The upper hinge of a pillar jib's boom sits on top of the column. This part holds its bearing and closes the column. Heights count from the column's top end.

- Column: steel pipe, 299 mm outside, 10 mm wall.
- Hinge axis: 240 mm from the column's axis, parallel to it.
- Bearing: sealed spherical roller bearing, 35 x 72 x 28 mm, self-aligning, lower face at height 0. It goes in from below.
- Hinge pin: comes from above; its head, 45 mm across and 5 mm thick, lies on the bearing's inner ring.
- Cover over the pin: a disc 114 mm across and 5 mm thick, with four M6 x 16 countersunk screws on a 94 mm circle. It must not stand proud.
- Load: 14.5 kN sideways, in any direction over 240 degrees of swing; no thrust.
- The boom's hinge tube turns 5 mm below height 0.
- Indoors, dusty. 150 a year.

One S355 plate does both jobs: its round end caps the column, and straight flanks run to a 70 mm radius around the hinge.

The thickness adds up from the stack: 28 mm of bearing, a 7 mm shoulder above it and a 5 mm recess for the cover make 40 mm. The shoulder's 64 mm hole lets the pin's head through and keeps clear of the inner ring. Beside the bearing 34 mm of plate remain on each side, so 14.5 kN over 2 x 34 x 28 mm² is about 8 MPa.

The plate is flame-cut and finished on the mill. Because the bearing aligns itself, I bore the seat while the plate is loose and weld it on afterwards, which spares boring the whole column. The seat is 0.03 mm under the bearing, for a press fit. Two 6.6 mm holes hold the plate on the mill and in the welding jig.

The model, in OpenSCAD:

```openscad
// Top bracket.

$fn = 96;
eps = 0.01;

M6 = [6, 1];
CLEAR_6 = 6.6;  // clearance hole, ISO 273
LEAD = 1;  // lead-in chamfers
HOUSING = 0.03;  // a housing under the outside of a roller bearing (N7)
COLUMN_D = 299;
BRACKET_T = 40;
BRACKET_R = 70;
PIVOT_X = 240;
JIG_X = 170;  // two holes that hold a bracket in the jig and on the mill
JIG_Y = 55;
COLUMN_R = COLUMN_D / 2;
SLEW_OD = 72;
SLEW_W = 28;
SLEW_RACE_D = 64;
LOCK_T = 5;
LOCK_SEAT_D = 115;
LOCK_PCD = 94;
LOCK_TAP = 14;
LOCK_DEPTH = 17;

// A drilled hole with its point, down from the origin.
module drill(d, depth) {
    point = d / 2 / tan(59);
    rotate_extrude()
        polygon([[0, -depth - point], [d / 2, -depth], [d / 2, eps], [0, eps]]);
}

module pocket(d, depth) {
    translate([0, 0, -depth])
        cylinder(d = d, h = depth + eps);
}

module tap(thread, length, depth) {
    pocket(thread[0], length);
    drill(thread[0] - thread[1], depth);
}

module lead_in(d, width = LEAD / 2) {
    translate([0, 0, -width])
        cylinder(r1 = d / 2, r2 = d / 2 + width + eps, h = width + eps);
}

module bracket_outline() {
    hull() {
        circle(COLUMN_R, $fn = 360);
        translate([PIVOT_X, 0])
            circle(BRACKET_R, $fn = 360);
    }
}

// From the plate's top face down: the recess for the cover (LOCK), a shoulder, and the bearing's bore.
module bearing_seat() {
    pocket(LOCK_SEAT_D, LOCK_T);
    pocket(SLEW_RACE_D, BRACKET_T);
    for (k = [0:3])
        rotate(45 + 90 * k)
            translate([LOCK_PCD / 2, 0, -LOCK_T])
                tap(M6, LOCK_TAP, LOCK_DEPTH);
    translate([0, 0, -BRACKET_T])
        rotate([180, 0, 0]) {
            pocket(SLEW_OD - HOUSING, SLEW_W);
            lead_in(SLEW_OD - HOUSING, LEAD);
        }
}

difference() {
    linear_extrude(BRACKET_T)
        bracket_outline();
    for (side = [-1, 1])
        translate([JIG_X, side * JIG_Y, -eps])
            cylinder(d = CLEAR_6, h = BRACKET_T + 2 * eps);
    translate([PIVOT_X, 0, BRACKET_T])
        bearing_seat();
}
```
